A tracked tiller hangs its rear tool and its two steering units on a pair of identical frame members, one each side. Datum: drive axle centre, forward and up positive, in mm.

- Steering unit: 170 pilot at the datum, flange on the outer face, six M10 screws at radius 98, the first straight ahead. Torque 700 Nm. Both units must line up.
- Tool pivot: 20 mm pin at (-197, -40), loaded up to 16 kN by an arm whose middle is 8.5 mm outside the plate. The pin has a shoulder on the outer face and screws into a 48 mm boss, 22 mm long, welded on the inner face.
- 60 mm square cross tube passes through at (278, -119).
- 40 mm square tube butts on the inner face at (-40, -154).
- On the right, a 12 mm cylinder foot joins the edge between (322, -52) and (168, 55), pulling 13.5 kN.
- Hood support: two M8 screws at (-105, 98) and (-105, 126).
- Ground lies at -294; keep 100 clear.
- Mud and stones. 400 a year.

Everything here lies in one plane, so a flat plate does it, laser-cut and welded into the frame. I choose S355 at 12 mm. That gives each M10 screw 12 mm of thread, and 700 Nm puts only 700/(6 × 0.098) = 1.2 kN across each. At the pivot, 16 kN on a 20 mm pin bears at 67 MPa on average. The plate can't hold the pin alone: the load acts 14.5 mm from its middle, and that 232 Nm would raise the pressure at the hole's edge to about 550 MPa. So the boss must keep the pin's shoulder tight on the plate.

The 170 mm seat is bored after welding, through both plates in one line, because welding heat would pull apart two seats cut beforehand. It leaves 8 mm of metal to the screw holes.

The cross tube gets a 60.4 mm window, so it passes through and can be welded all round. The upper front edge is one straight slope, which gives the cylinder foot a long butt joint. The lower edge stays 112 mm above the ground. Outside corners are rounded, and the small tab at the top exists only for the two M8 threads.

CAD program (CadQuery, mm):

```python
"""Hitch plate. x is forward, y up and z to the machine's right; the origin is on the ground, 30 behind the drive axle's centre (AXLE)."""

import cadquery as cq

AXLE = (30, 294)
STEER_D = 170
STEER_BOLTS = (98, 0, 360, 6)  # radius, start, sweep, count
CROSS_Y = (308, 788)
CROSS_Z = 175
HITCH_X, PIVOT = (208, 220), (-167, 254)
REAR_HOOP_BOLTS = [(-75, 392), (-75, 420)]
HITCH_SLOPE = ((362, 235), (110, 410))

t = HITCH_X[1] - HITCH_X[0]

# x, y and the radius that rounds the corner
corners = [
    (-205, 225, 30),
    (-50, 112, 30),
    (362, 122, 20),
    (*HITCH_SLOPE[0], 20),
    (*HITCH_SLOPE[1], 60),
    (-50, 410, 8),
    (-55, 438, 8),
    (-95, 438, 8),
    (-100, 340, 40),
    (-205, 280, 30),
]

plate = cq.Workplane("XY").polyline([(x, y) for x, y, _ in corners]).close().extrude(t)
for x, y, r in corners:
    plate = plate.edges(cq.selectors.NearestToPointSelector((x, y, t / 2))).fillet(r)

cross_window = (
    cq.Workplane("XY")
    .center(CROSS_Y[0], CROSS_Z)
    .rect(60.4, 60.4)
    .extrude(t)
    .edges("|Z")
    .fillet(6)
)

plate = (
    plate.cut(cross_window)
    .faces(">Z")
    .workplane(origin=(0, 0, t))
    .pushPoints(REAR_HOOP_BOLTS)
    .hole(8)
    .pushPoints([PIVOT])
    .hole(20.3)
    .pushPoints([AXLE])
    .hole(STEER_D)  # both plates are bored in line after welding
    .center(*AXLE)
    .polarArray(*STEER_BOLTS)
    .hole(10)
)

result = plate
```
